Inside a small motor's metal end cap, soldered wire ends on a circuit board face the cap's floor from 1.1 mm away, and an insulator has to lie on that floor. From the shaft axis, the floor is flat outside a 28.5 mm circle; four screw bosses on a 31 mm square, with their root rounds, come in to 17.1 mm radius on the diagonals. A connector 9.9 mm wide passes through a notch 11.4 mm wide, centred 16.2 mm above the axis. The joints fill 0.8 mm holes at 16.3 mm radius, the nearest 6.2 mm to the side of the notch's centre line. They carry up to 44 V, the windings beside them may reach 120 °C, and 20,000 insulators a year are needed.

Only a thin, flat insulator fits in 1.1 mm, so this is self-adhesive polyester film, 0.25 mm thick, cut on a steel-rule die. It leaves 0.85 mm of air under the board.

The 28.6 mm bore clears the round at the foot of the central boss. Outside, an octagon 34.2 mm across flats puts a flat on each diagonal, just inside the roots of the screw bosses. At its drawn size the film therefore lies flat. It has less than 0.1 mm to spare, which is finer than a steel-rule die and laying by hand will hold, but an edge that strays 0.2 mm onto a 0.6 mm round rises by only 0.03 mm.

An 11 mm gap opens the ring at the connector notch, so no film hangs into the connector's way: 0.55 mm stays free on each side of the connector. The film overhangs each side of the notch by 0.2 mm and reaches 0.3 mm past the nearest joint's hole. A 12 mm gap would keep the film off the notch altogether, but it would leave a strip of bare metal about 0.3 mm wide on each side, and the solder in that hole would reach 0.2 mm past the film, over the bare metal. The joint's solder must be kept low all the same.

The part in CadQuery (millimetres):

```python
"""Insulating ring."""

import math
import cadquery as cq

FILM_T, FILM_AF, FILM_BORE, FILM_GAP = 0.25, 34.2, 28.6, 11  # the gap clears the connector, and the film covers the joints beside it
NOTCH_H = 5.3
NOTCH_Y = 16.2


def polar(radius, degrees):
    return radius * math.cos(math.radians(degrees)), radius * math.sin(math.radians(degrees))


def octagon(across):
    return [polar(across / 2 / math.cos(math.pi / 8), 22.5 + 45 * k) for k in range(8)]


ring = (
    cq.Workplane("XY")
    .polyline(octagon(FILM_AF))
    .close()
    .moveTo(0, 0)
    .circle(FILM_BORE / 2)
    .extrude(FILM_T)
    .moveTo(0, NOTCH_Y)
    .rect(FILM_GAP, 2 * NOTCH_H)
    .cutThruAll()
)

result = ring
```
